A cable chain runs beside a robot track, and the carriage has to pull its moving end along. This part is the link between them. With z = 0 on the carriage's top face and y = 0 on the track's centreline, the carriage offers four M10 threads at x = ±100, y = 325 and 375, and ends at y = 428. The chain's end bracket needs a level seat at z = 334, with two M8 screws at x = 0, y = 667 and 763. Three cable clamps with M8 studs stand on the same level at x = -80, y = 676, 719 and 757. A fixed sheet cover lies in between, from y = 432 to 550, with its top at z = 10, and must never be touched. Allow 400 N along the travel, either way, and 150 N down. Sixty a year.

Two level faces 334 mm apart in height, with a cover between them, suggest one sheet with two bends. I use 5 mm S235, 300 wide, laser-cut, folded and powder coated. A welded bracket would add joints and gain nothing at these loads.

The foot lies on the carriage and bends up at y = 410, before the carriage's edge. The web rises at 60° and passes the cover's edge with about 13 mm to spare. At y = 600 it bends level again and runs out to y = 795 under the chain.

The downward 150 N acts 305 mm beyond the lower bend: 46 N m on a section modulus of 300 × 5² / 6 = 1,250 mm³, or 37 MPa. The pull along the travel is harder on the foot: it acts about 330 mm above it and twists it with 132 N m, which makes 53 MPa of shear.

Holes are 11 for the M10 screws and 9 for the M8 screws and studs, whose nuts sit underneath in the open.

The model, in CadQuery:

```python
"""Tow arm. Here z = 0 is the floor, 390 below the carriage's top face."""

import math
import cadquery as cq

MID = (0, 0)


def grid(us, vs, centre=MID):
    return [(centre[0] + u, centre[1] + v) for u in us for v in vs]


SEAT = 390
CHAIN_Y, CHAIN_W, CHAIN_H, CHAIN_R = 715, 160, 64, 275
TROUGH_Z = 172
CHAIN_Z = TROUGH_Z + 2 + CHAIN_H / 2 + CHAIN_R
TOW_Z = CHAIN_Z + CHAIN_R - CHAIN_H / 2
CHAIN_SCREWS = grid((0,), (-48, 48))
TOW_SCREWS = grid((-100, 100), (325, 375))
CHAIN_LANES, RELIEF = {"arm": (-39, 25), "signals": (4, 15), "track": (42, 13)}, -80  # offset and clamp of each cable in the chain; the clamps stand behind its ends
CHAIN_END_HOLES = CHAIN_SCREWS + [(RELIEF, v) for v, _ in CHAIN_LANES.values()]

# Sheet of one thickness, bent at an inside radius of one thickness.
T, LENGTH = 5, 300
START, FOOT, HEAD, END = 305, 410, 600, CHAIN_Y + CHAIN_W / 2  # corners of its middle line, along Y
slope = math.atan2(TOW_Z - SEAT - T, HEAD - FOOT)
mitre = T / 2 * math.tan(slope / 2)

upper = [(START, SEAT + T), (FOOT - mitre, SEAT + T), (HEAD - mitre, TOW_Z), (END, TOW_Z)]
lower = [(START, SEAT), (FOOT + mitre, SEAT), (HEAD + mitre, TOW_Z - T), (END, TOW_Z - T)]


def bend(corner):
    return cq.selectors.NearestToPointSelector((0, *corner))


result = (
    cq.Workplane("YZ")
    .polyline(upper + lower[::-1])
    .close()
    .extrude(LENGTH / 2, both=True)
    .edges(bend(upper[1]) + bend(lower[2]))
    .fillet(T)
    .edges(bend(lower[1]) + bend(upper[2]))
    .fillet(2 * T)
)

# carriage screws
result = (
    result.copyWorkplane(cq.Workplane("XY", origin=(0, 0, SEAT + T)))
    .pushPoints(TOW_SCREWS)
    .hole(11, T)
)

# chain screws and cable clamps
result = (
    result.copyWorkplane(cq.Workplane("XY", origin=(0, CHAIN_Y, TOW_Z)))
    .pushPoints(CHAIN_END_HOLES)
    .hole(9, T)
)
```
